Design the piece that joins a spraying drone's arm to its body hinge. Datum: the foot of the body bracket's vertical outer face; x outward, z up.

- Pivot: a 6 mm pin across the arm at x 12, z 12.5, through a bracket lug 32 mm wide. Nylon washers stand 0.6 mm proud on each side. The pin's grip is 44 mm.
- The bracket's top is level at z 60, its outer edge chamfered 2.5 mm, with a vertical M6 thread at x -24 for a hand screw. The screw must stay with the arm when undone; a spring 7.6 mm across lifts it.
- The deck around that screw has a notch 17 mm wide.
- Arm tube: 30 mm outside. Its axis leaves the face at z 48 and rises 5 degrees; the tube begins 10 mm along it. An M4 cross screw enters each side at 54 mm.
- Power and signal leads pass through from the bracket into the tube. They leave its face by a window 24 mm wide, from z 26 to z 52.
- Peak lift: 51 N m about the pin. The arm folds down 89 degrees.
- 1,600 a year, outdoors in pesticide mist.

Lift turns the arm upward about a low pin, so I let the body stop it. The socket's back bears on the bracket's face up to 45 mm above the pin: 51 N m / 0.045 m is about 1.1 kN. The hand screw then only keeps the arm from dropping when it is not lifting.

The fillet between the socket's back and tongue is 2 mm, so it ends 0.5 mm short of both ends of the bracket's 2.5 mm chamfer, and back and tongue both seat. A 3.5 mm fillet would foul those ends by 0.15 mm and hold the back off the face.

I mill it from 7075-T6, because bearing faces, pin bore and tube bore must agree, and have it anodised, as bare 7075 corrodes in pesticide mist. The two cheeks are 33.4 mm apart, leaving 0.2 mm over lug and washers. Each is 5.3 mm thick, recessed by 2.5 mm on the outside away from the pin to save weight.

The tube sits 58 mm deep in a sleeve 3 mm thick above and below. A slit underneath and an M3 pinch screw close it, and the M4 cross screws stop turning and pull-out.

A tongue 16 mm wide and 15 mm thick reaches over the bracket through the deck's notch. A 3 mm band of M6 thread inside keeps the screw captive, and an 8 mm pocket above it seats the spring.

The model, in build123d:

```python
"""Arm socket. Thrust presses its back on the bracket; the wing screw holds its tongue down against the arm's weight.

The origin is where the arm's axis leaves the bracket's face, 48 mm above the brief's datum; X runs outward along that axis, which rises 5 degrees.
"""

import math
from build123d import *

LEAD_IN = 0.5
CLEAR = {3: 3.4, 4: 4.5, 5: 5.5, 6: 6.6}  # ISO 273, medium
PIVOT_D = 6
WASHER_T = 1.6
WASHER_SEAT = 1
WASHER_RISE = WASHER_T - WASHER_SEAT
BAY_H = 60
DIHEDRAL = 5
HINGE_W = 44
LUG_W = 32
LUG_R = 9
PIVOT, ARM_HEIGHT = (12, 12.5), 48  # from the foot of the bracket's face
SOCKET_L, SOCKET_R, SOCKET_FLANGE, SOCKET_FLOOR, CABLE_BORE = 68, 18, 8, 10, 24
CHEEK_GAP, CHEEK_RECESS = LUG_W + 2 * WASHER_RISE + 0.2, 2.5
PINCH, PINCH_EAR, SOCKET_SLIT = (63, -25), (10, 14, 29), (26, 3)
TUBE_SCREW_X = 54
LOCK_X, TONGUE_L, TONGUE_W, TONGUE_T, CAPTIVE_T = -24, 33, 16, 15, 3
LOCK_POCKET = (8, 4.5)
TUBE_D = 30


def sin(angle):
    return math.sin(math.radians(angle))


def cos(angle):
    return math.cos(math.radians(angle))


X = Vector(1, 0, 0)
Y = Vector(0, 1, 0)
ON_BASE, HANGING = (Align.CENTER, Align.CENTER, Align.MIN), (Align.CENTER, Align.CENTER, Align.MAX)


def outline(corners, plane=Plane.XY):
    """A closed sketch through corners (x, y) or (x, y, radius)."""
    with BuildSketch(plane) as sketch:
        Polygon(*[c[:2] for c in corners], align=None)
        for x, y, radius in (c for c in corners if len(c) == 3):
            fillet(sketch.vertices().sort_by_distance((x, y, 0))[0], radius)
    return sketch.sketch


def boss(at, along, diameter, length, mode=Mode.ADD):
    with Locations(Plane(at, z_dir=along)):
        Cylinder(diameter / 2, length, align=ON_BASE, mode=mode)


def hole(at, along, diameter, depth):
    boss(at, along, diameter, depth, Mode.SUBTRACT)


def lead_in(at, along, diameter):
    with Locations(Plane(at, z_dir=along)):
        Cone(diameter / 2 + LEAD_IN, diameter / 2, LEAD_IN, align=ON_BASE, mode=Mode.SUBTRACT)


def on_socket(x, z):
    """A point of the bracket's side view in the socket's, whose X is the arm's axis."""
    return x * cos(DIHEDRAL) + (z - ARM_HEIGHT) * sin(DIHEDRAL), (z - ARM_HEIGHT) * cos(DIHEDRAL) - x * sin(DIHEDRAL)


SOCKET_PIVOT, LOCK_SEAT = on_socket(*PIVOT), on_socket(LOCK_X, BAY_H)
LOCK_WAY = Vector(sin(DIHEDRAL), 0, cos(DIHEDRAL))


def tangent_from(point, centre, radius, side):
    """Where a line from the point touches the circle."""
    dx, dy = point[0] - centre[0], point[1] - centre[1]
    angle = math.degrees(math.atan2(dy, dx) + side * math.acos(radius / math.hypot(dx, dy)))
    return centre[0] + radius * cos(angle), centre[1] + radius * sin(angle)


deck, (px, pz) = BAY_H, SOCKET_PIVOT
heel, tip, crook = on_socket(0, 28), (SOCKET_L, -SOCKET_R), on_socket(0, deck)
behind, ahead = tangent_from(heel, SOCKET_PIVOT, LUG_R, 1), tangent_from(tip, SOCKET_PIVOT, LUG_R, -1)
flank = tangent_from((HINGE_W / 2, 4), (0, 0), SOCKET_R, 1)
with BuildPart() as socket:
    with BuildSketch(Plane.XZ) as side_view:
        with BuildLine():
            Polyline(ahead, tip, (SOCKET_L, SOCKET_R), (SOCKET_FLANGE, SOCKET_R), (SOCKET_FLANGE, SOCKET_R + 3), on_socket(2, deck + TONGUE_T),
                     on_socket(-TONGUE_L, deck + TONGUE_T), on_socket(-TONGUE_L, deck), crook, heel, behind)
            ThreePointArc(behind, (px, pz - LUG_R), ahead)
        make_face()
        fillet(side_view.vertices().sort_by_distance((*crook, 0))[0], 2)  # clears the bracket's 2.5 mm chamfer
    extrude(amount=HINGE_W / 2, both=True)
    with BuildSketch(Plane.YZ.offset(SOCKET_FLANGE)):  # the round back of the sleeve
        Polygon((HINGE_W / 2, 4), (HINGE_W / 2, 30), (-HINGE_W / 2, 30), (-HINGE_W / 2, 4), (-flank[0], flank[1]), flank, align=None)
        Circle(SOCKET_R, mode=Mode.SUBTRACT)
    extrude(amount=SOCKET_L, mode=Mode.SUBTRACT)
    beside_tongue = [on_socket(0, deck - 10), on_socket(0, deck + 20), on_socket(-40, deck + 20), on_socket(-40, deck - 10)]
    for side in (-1, 1):
        flat = Plane.XZ.offset(-side * HINGE_W / 2)
        extrude(outline(beside_tongue, flat), (HINGE_W - TONGUE_W) / 2, dir=-side * Y, mode=Mode.SUBTRACT)
        extrude(outline([(10, -8, 3.5), (21, -37, 3.5), (62, -17, 3.5), (62, -8, 3.5)], flat), CHEEK_RECESS, dir=-side * Y, mode=Mode.SUBTRACT)
    with Locations((0, 0, -SOCKET_R)):
        Box(3 * SOCKET_L, CHEEK_GAP, 40, align=HANGING, mode=Mode.SUBTRACT)
    with Locations((PINCH[0], 0, 0)):
        Box(*PINCH_EAR, align=HANGING)
    hole((SOCKET_L, 0, 0), -X, TUBE_D, SOCKET_L - SOCKET_FLOOR)
    lead_in((SOCKET_L, 0, 0), -X, TUBE_D)
    hole((SOCKET_L, 0, -2), -X, CABLE_BORE, SOCKET_L + 3)
    with BuildSketch(), Locations((SOCKET_L, 0)):
        SlotCenterToCenter(2 * SOCKET_SLIT[0], SOCKET_SLIT[1])
    extrude(amount=-40, mode=Mode.SUBTRACT)
    hole((PINCH[0], 0, PINCH[1]), Y, CLEAR[3], PINCH_EAR[1] / 2)
    hole((PINCH[0], 0, PINCH[1]), -Y, 3, PINCH_EAR[1] / 2)
    hole((TUBE_SCREW_X, -HINGE_W / 2, 0), Y, 4, HINGE_W)
    hole((px, -HINGE_W / 2, pz), Y, PIVOT_D, HINGE_W)
    for side in (-1, 1):
        lead_in((px, side * HINGE_W / 2, pz), -side * Y, PIVOT_D)
    hole((LOCK_SEAT[0], 0, LOCK_SEAT[1]), LOCK_WAY, 6, TONGUE_T)  # this short thread keeps the lock screw captive
    hole((LOCK_SEAT[0], 0, LOCK_SEAT[1]), LOCK_WAY, CLEAR[6], TONGUE_T - LOCK_POCKET[1] - CAPTIVE_T)
    hole(Vector(LOCK_SEAT[0], 0, LOCK_SEAT[1]) + LOCK_WAY * TONGUE_T, -LOCK_WAY, *LOCK_POCKET)

result = socket.part
```
